Background: a guitar's tuning key has a worm held between two small bearings on a steel plate. With twelve keys per guitar, 144,000 bearings are needed a year.

Datum: the plate's outer face, below the worm's axis; mm.
- The worm's axis is 4.6 above the plate. Its shaft is 3.5 across, with collars 5.2 across that run against the bearings. Over the collars the worm is 8.2 long; the bearings' inner faces are 8.5 apart, with the wheel's axis midway between them.
- The worm wheel's axis stands upright, 7.9 to one side. Its teeth, 10 across, lie 2.9 to 6.3 above the plate, over a hub 6.8 across.
- The plate is 1.5 thick and 17.5 wide, and may be pierced to suit. Below it the wood has a groove 3.6 wide and 1 deep under each bearing.
- The worm pushes one bearing along its axis with 107 N.
- Greased, indoors; never taken apart.

At 144,000 a year this should be one press stroke with no machining, so the post is a flat blank of 2 mm mild steel with a 3.7 mm hole for the shaft. Mild steel also spreads well under a punch. A tab 7 mm wide passes through the plate and is peened below to a head 8 x 3 mm and 0.4 high, which fits the groove.

Thrust bends the post at the plate: 107 N x 4.6 mm over the tab's 7 x 2 mm section is about 105 MPa, under half of the yield of 235. The 10 mm foot gives it shoulders to stand on.

Above the foot the post narrows to a 4.2 mm radius round the shaft. At the full 10 mm its corner would pass the wheel's teeth with only 0.15 mm to spare; narrowed, it clears them by about 0.4 mm.

The collar bears on a ring of 10.5 mm², at about 10 MPa.

The part in CadQuery (millimetres):

```python
"""Worm post."""

import cadquery as cq

PLATE_T = 1.5
SHAFT_D = 3.5
RUN_PLAY = 0.2
POST_T = 2
POST_R = 4.2
POST_FOOT = 10
AXIS_H = 4.6
TAB_W = 7
PEEN = (8, 0.4, 3)


def post_outline(tab):
    return (
        cq.Workplane("XY")
        .moveTo(0, AXIS_H + POST_R)
        .threePointArc(
            (POST_R * 0.5**0.5, AXIS_H + POST_R * 0.5**0.5), (POST_R, AXIS_H)
        )
        .tangentArcPoint((POST_FOOT / 2, POST_T), relative=False)
        .lineTo(POST_FOOT / 2, 0)
        .lineTo(TAB_W / 2, 0)
        .lineTo(TAB_W / 2, -tab)
        .lineTo(0, -tab)
        .mirrorY()
    )


bore = (
    cq.Workplane("XY")
    .moveTo(0, AXIS_H)
    .circle((SHAFT_D + RUN_PLAY) / 2)
    .extrude(POST_T, both=True)
)
peen = cq.Workplane("XY").box(*PEEN).translate((0, -PLATE_T - PEEN[1] / 2, 0))

result = post_outline(PLATE_T).extrude(POST_T / 2, both=True).cut(bore).union(peen)
```
